- Ring that closes the magnetic path between the 12 wound teeth of a 200 W servo motor and holds them in its frame. Datum: motor axis; angles run counterclockwise from the top, seen from the rear.
- Teeth: at 15° and every 30° after it, 24.5 mm long, with a flat root 25.8 mm from the axis. Each has a tail 1 mm deep, 2.86 mm wide at the root and 3.4 mm at its outer end. They enter endwise, already wound, and must sit without play.
- Frame: aluminium, bore 56.5 mm, with a shoulder of 55.2 mm bore against the ring's rear end. A 1.5 mm pin at 165°, on a radius of 28.25 mm, sets the angle.
- Half a tooth's flux, 0.07 mWb, passes between teeth, at up to 417 Hz.
- Torque reaction 1.9 N m. The frame reaches about 70 °C and must still grip.
- 50,000 a year.

At 417 Hz, eddy currents would heat solid steel, so the ring is a stack of 70 stamped sheets of 0.35 mm M270-35A. The sheets are bonded, because interlocking dimples would take up part of a very narrow ring.

Twelve flats, 25.8 mm from the axis, seat the tooth roots. Between teeth 1.57 mm of steel remains: 0.07 mWb / (1.57 × 24.5 mm²) = 1.8 T, close to saturation. The dovetail slots are 0.01 mm narrower than the tails, so their flanks draw each tooth onto its flat.

The outside is stamped oversize and ground to 56.57 mm, so the heated frame shrinks on 0.07 mm tight. Aluminium outgrows steel by 11 millionths per kelvin; the grip would vanish only after 0.07 / (56.5 × 0.000011) = 113 K. A 0.3 mm chamfer at the rear clears the corner of the frame's shoulder.

The pin's groove lies behind the middle of a tooth, where the flux parts to both sides. There 0.7 mm of steel is enough.

CAD program (build123d, mm):

```python
"""Stator yoke."""

from math import cos, radians, sin
from build123d import *

EDGE = 0.3
SLOTS = 12
STATOR_D = 56.5
SHEET = 0.35
SHEETS = 70
SHRINK_FIT = 0.07
STACK_L = SHEET * SHEETS
HALF_SLOT = 180 / SLOTS
KEY_D = 1.5
KEY_ANGLE = 165
YOKE_Y = 25.8
DOVETAIL, DOVETAIL_FIT = (3.4, 1, 75), 0.01  # width, depth, angle; its tight flanks draw the tooth onto the yoke


def polar(r, angle):
    """The point at a radius, turned from the y axis."""
    return -r * sin(radians(angle)), r * cos(radians(angle))


def turn(*points, mode=Mode.ADD):
    """Revolves a half section of (radius, z) points."""
    with BuildSketch(Plane.XZ) as half:
        Polygon(*points, align=None)
    revolve(half.sketch, Axis.Z, mode=mode)


def dovetail(tight=0):
    width, depth, angle = DOVETAIL
    with BuildSketch() as tail:
        with Locations((0, YOKE_Y)):
            Trapezoid(width - tight, depth, angle, rotation=180, align=(Align.CENTER, Align.MAX))
    return tail.sketch


def yoke_stack(d, keyed=True):
    with BuildPart() as stack:
        with BuildSketch():
            Circle(d / 2)
            RegularPolygon(YOKE_Y, SLOTS, major_radius=False, mode=Mode.SUBTRACT)
            if keyed:
                with PolarLocations(0, SLOTS, HALF_SLOT):
                    add(dovetail(DOVETAIL_FIT), mode=Mode.SUBTRACT)
                with Locations(polar(STATOR_D / 2, KEY_ANGLE)):
                    Circle(KEY_D / 2, mode=Mode.SUBTRACT)
        extrude(amount=STACK_L / 2, both=True)
    return stack.part


def yoke_outside():
    """The ground seat, with a lead-in that clears the corner of the frame's shoulder."""
    r, end = (STATOR_D + SHRINK_FIT) / 2, STACK_L / 2
    return [(r, -end), (r, end - EDGE), (r - EDGE, end)]


with BuildPart() as yoke:
    add(yoke_stack(STATOR_D + 1))
    turn((0, -STACK_L / 2), *yoke_outside(), (0, STACK_L / 2), mode=Mode.INTERSECT)

result = yoke.part
```
